Inside a robot joint, a solenoid releases the brake by holding down a spring-loaded ring plate round the motor shaft. I need the piece that carries its push to the plate, at two opposite places so that the plate doesn't jam.

Heights are from the plate's upper face when held down; without current the plate rises 3 mm. Take x and y from the shaft's axis. Two Ø2 pivot pins lie on one line along y, at x -27 and height 3. They sit in ears whose inner faces are 48.6 apart, and reach in to y ±21. The plate's outer radius is 24.7, and its guides let it tilt by 0.6° at most. The solenoid's rod has a crowned Ø3.2 head and pushes down at x 0, y 29.5, at height 8.5, with up to 5.5 N. Its frame starts at height 12.3. Everything within 21.5 mm of the axis may turn. The joint runs at up to 40 °C outside and warmer within. Yearly need: 3,000.

The push arrives beside the plate and has to reach both its sides, so the part is a fork on two pivots. I cut it from 1.5 mm DC01 sheet and bend it, which needs no tooling of its own at this volume.

Two cheeks stand 48 mm apart over their outsides, 0.3 mm clear of each ear, with Ø2.2 holes for the pins. The holes' edges are only 1.4 mm from the bends, which would pull them oval, so they are cut at Ø1.5 and drilled to size after bending. A 7 mm wide bridge joins them over the pivots, outside the 21.5 mm circle. Each cheek has a round nose of 2 mm radius at x 0, which rolls on the plate as the lever swings through 6.4°.

One cheek has a tab, 8 mm wide, bent outward under the rod. Rod and noses are both 27 mm from the pivots, so force and travel pass one to one. With the plate up, the tab's highest corner is at 11.9, just under the solenoid.

If half the push crosses the bridge, 2.75 N × 27 mm twists it enough for the far nose to lag by about 0.2 mm of the 3 mm stroke. The rod also pushes outside its cheek, which rolls the lever in the play of its holes, 0.1 mm down at the near pin and 0.1 mm up at the far one. Together the far nose lags by nearly 0.4 mm. Over the 46.5 mm between the noses, the plate's guides allow 0.5 mm. That leaves 0.1 mm for bending errors, so the noses are checked for level after bending and set by twisting the bridge.

CAD program (OpenSCAD, mm):

```openscad
// Small brake lever, drawn with the plate held down. The plate's upper face, from which the brief gives heights, is at z = 13.2.

$fn = 96;

SLIDE_T = 1.2;
LEVER_T = 1.5;
SLIDE_Z = 12;
PIVOT_Z = 16.2;
BRIDGE_Z = 20.2;
PIVOT_D = 2;
EAR_W = 7;
TAB_W = 8;

arm = 24;
pivot_x = -27;
solenoid_y = arm + 5.5;

fold = BRIDGE_Z - LEVER_T;
nose = PIVOT_Z - SLIDE_Z - SLIDE_T;
lap = 1;  // length of a bend's leg, which runs down into the side plate
eps = 0.1;

// A quarter bend about y and the fold's height, with an inner radius of one thickness; it lies toward side in y.
module bend(y, side) {
    translate([y, fold]) mirror([side < 0 ? 1 : 0, 0]) {
        intersection() {
            difference() {
                circle(2 * LEVER_T);
                circle(LEVER_T);
            }
            square(4 * LEVER_T);
        }
        translate([LEVER_T, -lap]) square([LEVER_T, lap]);
    }
}

// Extrudes a section, drawn in y and z, to a strip of the given width about x.
module strip(x, width) {
    translate([x - width / 2, 0, 0]) rotate([90, 0, 90]) linear_extrude(width) children();
}

module side_plate(side) {
    translate([0, side * (arm - LEVER_T / 2) + LEVER_T / 2, 0]) rotate([90, 0, 0])
        difference() {
            union() {
                translate([pivot_x - EAR_W / 2, PIVOT_Z + 2.1 - 3.6])
                    square([(EAR_W + TAB_W) / 2 - pivot_x, 3.6]);
                translate([pivot_x - EAR_W / 2, PIVOT_Z + 2.1 - 4.7])
                    square([EAR_W, 4.7]);
                translate([0, PIVOT_Z - 1]) circle(nose - 1);
            }
            translate([pivot_x, PIVOT_Z]) circle(PIVOT_D / 2 + 0.1);
        }
}

// The side plates have their thickness along y.
module side_plates() {
    for (side = [1, -1])
        intersection() {
            translate([pivot_x - EAR_W, side * (arm - LEVER_T / 2) - LEVER_T / 2, 0])
                cube([EAR_W + TAB_W - pivot_x, LEVER_T, BRIDGE_Z]);
            hull_free_plate(side);
        }
}

module hull_free_plate(side) {
    translate([0, side * (arm - LEVER_T / 2) + LEVER_T / 2 + eps, 0]) rotate([90, 0, 0])
        linear_extrude(LEVER_T + 2 * eps)
            difference() {
                union() {
                    translate([pivot_x - EAR_W / 2, PIVOT_Z + 2.1 - 3.6])
                        square([(EAR_W + TAB_W) / 2 - pivot_x, 3.6]);
                    translate([pivot_x - EAR_W / 2, PIVOT_Z + 2.1 - 4.7])
                        square([EAR_W, 4.7]);
                    translate([0, PIVOT_Z - 1]) circle(nose - 1);
                }
                translate([pivot_x, PIVOT_Z]) circle(PIVOT_D / 2 + 0.1);
            }
}

union() {
    strip(pivot_x, EAR_W) {
        translate([-(arm - 2 * LEVER_T), BRIDGE_Z]) square([2 * arm - 4 * LEVER_T, LEVER_T]);
        for (side = [1, -1]) bend(side * (arm - 2 * LEVER_T), side);
    }
    side_plates();
    strip(0, TAB_W) {
        bend(arm + LEVER_T, -1);
        translate([arm + LEVER_T, BRIDGE_Z]) square([solenoid_y + 3 - arm - LEVER_T, LEVER_T]);
    }
}
```
